Design the upright that guides a pallet truck's lifting carriage on one side. Two are used per truck, 400 a year, and one piece should serve either side.

Datums: the foot, and the upright's outer plane.
- Two rollers, 88.4 mm in diameter, run between 21 and 49 mm from the outer plane. Their centres travel between 90 and 660 mm above the foot. Each pushes fore or aft with up to 2.5 kN, bumps included.
- A side roller in each stud presses outward. Its end sits 16.3 mm from the outer plane and can be set by 2 mm each way.
- The carriage's plate passes 58 mm from the outer plane.
- Two 5 mm pins stand 8 mm out of the floor plate, 80 mm apart and 8 mm from the outer plane.
- An electrical plate takes M6 screws in the front, 25 mm from the outer plane, 812 and 1,038 mm up.
- The roof lies 1,315 mm above the foot. There is 63 mm of room ahead of the rollers' axis.

The rollers need two facing tracks and a side face, which is a channel. Rolled channel is too rough for a close fit, so S355 stock is sawn to 1,315 mm and its tracks and web are milled in one set-up. The tracks are 89.4 apart: 1 mm of play on the roller. The web is left 16 thick, where the side roller expects it.

Flanges of 50 mm cover the roller's full width and stay 8 clear of the carriage. They are 15.8 thick, 121 over both. If both rollers push with 2.5 kN, 450 mm apart, the couple is 1.1 kN·m. On a section modulus of about 88,000 mm³ that is 13 MPa, so wear and straightness matter more than strength.

Two blind holes of 5.3 in the foot drop over the pins and place the channel for welding. The M6 holes go through both flanges, so the piece fits either side. Track lips and top edges have a 0.4 chamfer.

CAD program (CadQuery, mm):

```python
"""Mast channel. The back of its web lies on y = 0."""

import cadquery as cq

ROOF = 1415
BASE_TOP = 100
MAST_Y, MAST_DEPTH, MAST_FLANGE = 188, 121, 50
MAST_TRACK = 89.4
MAST_WEB = 16
MAST_BREAK = 0.4  # chamfer at the lips of the tracks and round the sawn top
MAST_PIN, MAST_PIN_HOLE, MAST_PIN_SPAN = (5, 16), 5.3, 80
MOUNT_Z = 1025
MOUNT_SCREWS = (326, 226)
SIDES = (-1, 1)


def mirrored(half):
    """A whole outline from its right half."""
    return half + [(-x, y) for x, y in reversed(half)]


def blind(diameter, depth):
    """A hole up from the origin that ends in the drill's point."""
    return (
        cq.Workplane("XZ")
        .polyline([(0, 0), (diameter / 2, 0), (diameter / 2, depth), (0, depth + 0.3 * diameter)])
        .close()
        .revolve(360, (0, 0), (0, 1))
    )


half, track, length = MAST_DEPTH / 2, MAST_TRACK / 2, ROOF - BASE_TOP


def is_broken(edge):
    """Whether an edge is at the lip of a track or round the sawn top."""
    center = edge.Center()
    at_lip = abs(abs(center.x) - track) < 1e-3 and abs(center.y - MAST_FLANGE) < 1e-3
    return at_lip or abs(center.z - length) < 1e-3


part = (
    cq.Workplane("XY")
    .polyline(mirrored([(half, 0), (half, MAST_FLANGE), (track, MAST_FLANGE), (track, MAST_WEB)]))
    .close()
    .extrude(length)
    .edges()
    .filter(is_broken)
    .chamfer(MAST_BREAK)
)

pin_hole = blind(MAST_PIN_HOLE, MAST_PIN[1] / 2 + 1)
for side in SIDES:
    part = part.cut(pin_hole.translate((side * MAST_PIN_SPAN / 2, MAST_WEB / 2, 0)))

screw_holes = (
    cq.Workplane("YZ")
    .pushPoints([(MAST_Y - MOUNT_SCREWS[0] / 2, MOUNT_Z + row * MOUNT_SCREWS[1] / 2 - BASE_TOP) for row in SIDES])
    .circle(6 / 2)
    .extrude(half, both=True)
)

result = part.cut(screw_holes)
```
